Below and beside a delivery robot's door lies a curved panel, seen through a U-shaped opening in the front cover. The door drops behind it.

From the robot's upright axis and the floor:
- the cover's seat is a cylinder of 191.1 mm radius, which the panel's front face meets; it is about 5 mm wide under the opening's foot and narrows to 2 mm beside the doorway, where the cover's back turns away from the panel;
- the opening's edge is at height 408 in the middle and 144 mm to either side at height 751;
- the door's rubber edge sweeps past behind at a radius of 187 mm and must not touch;
- the door's guides stand behind the panel on both sides of the doorway, out to a radius of 187.6 mm;
- the load space behind is about 256 mm wide at its mouth, and the open door's top edge stops at height 622;
- a fixed brow closes the doorway from height 838 up;
- cover and panel end under the head on a plane that crosses the axis at height 858 and falls 10° towards the front;
- a camera looks out through a smile-shaped dark window about 140 mm wide, between heights 420 and 463, which must end up flush.

Guests rest parcels on the sill. No screws may show. Quantity: 3,000 a year.

The panel has only the space between 191.1 and 187 mm radius, or 187.6 mm at the guides. A 3 mm wall with its face at 191 mm leaves 0.1 mm for glue in front and 1 mm for the passing door edge behind, but only 0.4 mm to the guides. There is no room for ribs or bosses, so the curve gives the stiffness and glue does the fixing.

For the glue, the panel runs on behind the cover: 14 mm below the opening's foot and, measured round the curve, 12 to 18 mm beside the doorway. The seat itself is narrower, and a hand on a jamb could prise open a glue line only 2 mm wide. So before the panel is pressed in, a bead of gap-filling glue must be laid on the cover's back, right beside the seat, thick enough to fill the corner there at least 5 mm wide along the panel. Once the panel is in, the slit behind the jambs is too narrow for a nozzle, under 2 mm near the top. Glue that comes out in front is wiped off.

The doorway is 262 mm wide at the sill, a little more than the load space, so parcels do not catch. It widens to 276 mm at the top, and its lower corners have 6 mm radii.

Round the camera opening the back is recessed to leave 1.5 mm. The window's flange sits in that recess, and its face comes out flush.

It is moulded in ABS, which takes gloss and glue well.

CAD program (FreeCAD, mm):

```python
"""Shield. The sunk panel under the door, with the two jambs beside it."""

import math
import FreeCAD as App
import Part
from FreeCAD import Vector

WALL = 3
SEAM = 0.4  # gap between neighbouring covers
BOND = 0.1  # glue line
FAR = 300  # beyond the skin on every side
NECK_Z = 858
NECK_SLOPE = 10
BEVEL_OUT = [(0, 355), (44, 366), (84, 407), (116, 479), (135, 560), (146, 660), (150, 750), (154, 802), (165, 834), (181, 856)]  # x, z
BEVEL_IN = [(0, 408), (36, 418), (68, 445), (100, 494), (123, 564), (138, 661), (144, 751), (149, 805), (161, 839), (178, 862)]
SHIELD_R = 191
SILL_Z = 622
BROW_Z = 838
SILL_HALF, LINTEL_HALF = 131, 138
SMILE_HALF, SMILE_Z0, SMILE_Z1 = 70, 420, 463
INLAY_RIM, INLAY_T = 5, 1.5  # width of the window's flange, and the wall left in front of it
FRONT = Vector(0, -1, 0)

NECK = App.Placement(Vector(0, 0, NECK_Z), App.Rotation(Vector(1, 0, 0), NECK_SLOPE))


def u_prism(share):
    """All that lies within the U, seen from the front: share 0 is the bevel's inner edge, 1 its outer edge."""
    half = [Vector(xi + (xo - xi) * share, 0, zi + (zo - zi) * share) for (xi, zi), (xo, zo) in zip(BEVEL_IN, BEVEL_OUT)]
    points = [Vector(-p.x, 0, p.z) for p in half[:0:-1]] + half
    steps = [sum(math.dist(a, b) for a, b in zip(BEVEL_OUT[:k], BEVEL_OUT[1:])) for k in range(len(half))]
    line = Part.BSplineCurve()
    line.interpolate(Points=points, Parameters=[-t for t in steps[:0:-1]] + steps)
    a, b = points[-1], points[0]
    lid = Part.makePolygon([a, a + Vector(0, 0, 60), b + Vector(0, 0, 60), b])
    return Part.Face(Part.Wire([line.toShape(), *lid.Edges])).extrude(FRONT * FAR)


def smile(grow=0):
    """The smile's outline, grown and run out to the front."""
    left, right = Vector(-SMILE_HALF - 4, 0, SMILE_Z1), Vector(SMILE_HALF + 4, 0, SMILE_Z1)
    upper = Part.Circle(left, Vector(0, 0, SMILE_Z1 - 1), right)
    lower = Part.Circle(left, Vector(0, 0, SMILE_Z0), right)

    # centre of the corner's rounding, which touches both arcs
    round_r = 4
    r_up, r_low = upper.Radius + round_r, lower.Radius - round_r
    d = upper.Center.z - lower.Center.z
    h = (r_low**2 - r_up**2 + d**2) / (2 * d)
    corner = Vector(math.sqrt(r_low**2 - h**2), 0, lower.Center.z + h)

    a = lower.Center + (corner - lower.Center) * ((lower.Radius + grow) / r_low)
    b = upper.Center + (corner - upper.Center) * ((upper.Radius - grow) / r_up)
    out = (a - corner) + (b - corner)
    tip = corner + out * ((round_r + grow) / out.Length)
    a2, b2, tip2 = [Vector(-p.x, 0, p.z) for p in (a, b, tip)]
    outline = [
        Part.Arc(a2, Vector(0, 0, SMILE_Z0 - grow), a),
        Part.Arc(a, tip, b),
        Part.Arc(b, Vector(0, 0, SMILE_Z1 - 1 + grow), b2),
        Part.Arc(b2, tip2, a2),
    ]
    return Part.Face(Part.Wire([arc.toShape() for arc in outline])).extrude(FRONT * FAR)


# curved wall, trimmed to the U and to the neck
foot = BEVEL_IN[0][1] - 14
height = NECK_Z + 50 - foot
shield = Part.makeCylinder(SHIELD_R, height, Vector(0, 0, foot))
shield = shield.cut(Part.makeCylinder(SHIELD_R - WALL, height, Vector(0, 0, foot)))
shield = shield.common(u_prism(1.3))
above = Part.makeBox(2 * FAR, 2 * FAR, FAR, Vector(-FAR, -FAR, 0))
shield = shield.cut(above.transformed(NECK.toMatrix()))

# doorway, rounded at the sill
corners = [(-SILL_HALF, SILL_Z), (SILL_HALF, SILL_Z), (LINTEL_HALF, BROW_Z + 5), (-LINTEL_HALF, BROW_Z + 5)]
points = [Vector(x, 0, z) for x, z in corners]
doorway = Part.Face(Part.makePolygon(points + points[:1])).extrude(FRONT * FAR)
sill_edges = [e for e in doorway.Edges if e.BoundBox.ZMax < SILL_Z + 1 and e.BoundBox.YLength > FAR / 2]
doorway = doorway.makeFillet(6, sill_edges)
shield = shield.cut(doorway)

# window, and the rebate behind it
shield = shield.cut(smile(BOND))
rebate = smile(INLAY_RIM + SEAM)
shield = shield.cut(rebate.common(Part.makeCylinder(SHIELD_R - INLAY_T, SILL_Z)))

result = shield
Part.show(result)
```
